- Closes a glass lab bottle leak-tight, and vents it in the autoclave while still held on.
- All heights from the top of the glass rim.
- Neck: 45 x 4 mm round thread from 4 to 17 mm down; bore 30 ±0.1 with a 0.5 mm round at the mouth; rim flat from 31 to 36.4 mm across; a 50 mm collar 24 mm down.
- A loose plastic pouring ring, 41.5 mm across, lies round the rim and flush with it. Don't press on it.
- Turned in wet gloves with 3 N m at most, which can put 660 N on the rim. Off within three turns; gas free after one.
- Top no higher than 3 mm above the rim.
- 10 to 80 °C in use, steam at 121 °C; touches water, media and ethanol.
- Quantity: 50,000 a year.

One moulding does sealing, stopping and venting. Polypropylene bears the steam and is springy enough to seal without a liner.

A plug 0.6 mm thick at its root hangs from the ceiling. Its crest, about 30.4 mm across, is squeezed nearly 0.4 mm in the bore; the 29.8 mm root stays clear so it can give, and the 29.4 mm nose finds the mouth. A land 0.5 mm high stops on the flat of the rim: 660 N over 161 mm² is 4 MPa. It also holds the ceiling off the pouring ring. The mouth ends 1 mm above the collar.

The thread overlaps the neck's by 10 mm, 2.5 turns. The plug is out after one turn, with 1.5 turns still holding.

Forty upright ribs, 0.9 mm proud, give wet gloves a grip. The outside and the plug's bore have 0.7° of draft. In the mould a pin leaves the plug first, so the crest can give inward; then the threaded core unscrews. The gate sits in a dimple, its pip no higher than the top.

The part in CadQuery (millimetres):

```python
"""Cap, mouth down. Heights are from its mouth, and the glass rim comes at 23.

Only HEIGHT, THREAD_TOP and CAP_Z are from the foot of the glass bottle.
"""

from math import radians, tan
import cadquery as cq

THREAD_D = 45
PITCH = 4
TURNS = 2.5  # from the stop until the cap is free
HEIGHT = 176
BORE_D = 30
RIM_H = 4
THREAD_TOP = HEIGHT - RIM_H
CAP_D, CAP_H, CAP_EDGE = 54, 25.5, 1.2
BAND_H, SKIRT_R = 5, 25
RIBS, RIB_R, RIB_PROUD, RIB_TOP = 40, 1.6, 0.9, 24.5
PANEL_D, PANEL_DEPTH = 31, 0.2
DIMPLE_D, DIMPLE_DEPTH, PIP_D = 6, 0.3, 1.6  # round the gate
DRAFT = 0.7
CAP_TOP = 2
MOUTH_D, MOUTH_H = 49, 2.5
LAND_D, LAND_W, LAND_H = 32.6, 1.5, 0.5  # stops on the glass rim
SEAL_H = 3  # GL45: the crest of the plug below the ceiling
SQUEEZE = 0.4  # of that crest in the bore, on the diameter; 0.2 to 0.6 over the tolerances
PLUG_D, PLUG_WALL = 29.8, 0.6  # its root clears the bore, so that it can give
PLUG_H, NOSE_D = 4, 29.4  # its nose finds a plain mouth
NOSE_BORE_R = PLUG_D / 2 - PLUG_WALL + PLUG_H * tan(radians(DRAFT))  # the plug is straight inside, with draft
CEILING = CAP_H - CAP_TOP
CAP_Z = HEIGHT + LAND_H - CEILING
CAP_THREAD_Z = THREAD_TOP - TURNS * PITCH - CAP_Z


def half_section(corners):
    """A face from (r, z) corners; a third number rounds that corner."""
    points = [corner[:2] for corner in corners]
    section = cq.Sketch().polygon(points + points[:1])
    for r, z, *radius in corners:
        if radius:
            corner = cq.selectors.NearestToPointSelector((r, z, 0))
            section = section.reset().vertices(corner).fillet(*radius)
    return section.reset()


slope = tan(radians(DRAFT))
panel = CAP_H - PANEL_DEPTH
dimple = panel - DIMPLE_DEPTH
root_r, seal_r, nose_r = PLUG_D / 2, (BORE_D + SQUEEZE) / 2, NOSE_D / 2
seal_z, nose_z = CEILING - SEAL_H, CEILING - PLUG_H
land_r, land_z = LAND_D / 2, CEILING - LAND_H

# Outside
outside = (
    cq.Workplane("XZ")
    .placeSketch(half_section([
        (0, 0), (CAP_D / 2, 0), (CAP_D / 2 - BAND_H * slope, BAND_H, 0.5),  # band
        (SKIRT_R, BAND_H), (SKIRT_R - (CAP_H - BAND_H) * slope, CAP_H, CAP_EDGE),  # skirt
        (PANEL_D / 2 + PANEL_DEPTH, CAP_H), (PANEL_D / 2, panel),  # top and panel
        (DIMPLE_D / 2, panel), (PIP_D / 2, dimple), (PIP_D / 2, CAP_H), (0, CAP_H),  # gate
    ]))
    .revolve(360, (0, 0, 0), (0, 1, 0))
)

# Grip ribs with round heads, leaning with the skirt
rib = (
    cq.Workplane("XY")
    .circle(RIB_R)
    .extrude(RIB_TOP - BAND_H)
    .edges(">Z")
    .fillet(1)
    .rotate((0, 0, 0), (0, 1, 0), -DRAFT)
    .translate((SKIRT_R + RIB_PROUD - RIB_R, 0, BAND_H - 0.1))
    .val()
)
ribs = cq.Workplane("XY").polarArray(0, 0, 360, RIBS).eachpoint(lambda loc: rib.moved(loc))

# Inside
inside = (
    cq.Workplane("XZ")
    .placeSketch(half_section([
        (0, CEILING), (0, 0), (MOUTH_D / 2, 0),
        (MOUTH_D / 2 - 0.1, MOUTH_H), (THREAD_D / 2 + 0.5, BAND_H),  # lead-in
        (THREAD_D / 2, CAP_THREAD_Z), (THREAD_D / 2, CEILING, 1),  # thread
        (land_r + LAND_W + 0.2, CEILING, 0.3), (land_r + LAND_W, land_z),  # stop land
        (land_r, land_z), (land_r - 0.2, CEILING, 0.3),
        (root_r, CEILING, 0.3), (seal_r, seal_z, 0.5), (nose_r, nose_z, 0.2),  # plug
        (NOSE_BORE_R, nose_z), (root_r - PLUG_WALL, CEILING, 0.5),
    ]))
    .revolve(360, (0, 0, 0), (0, 1, 0))
)

result = outside.union(ribs).cut(inside)
```
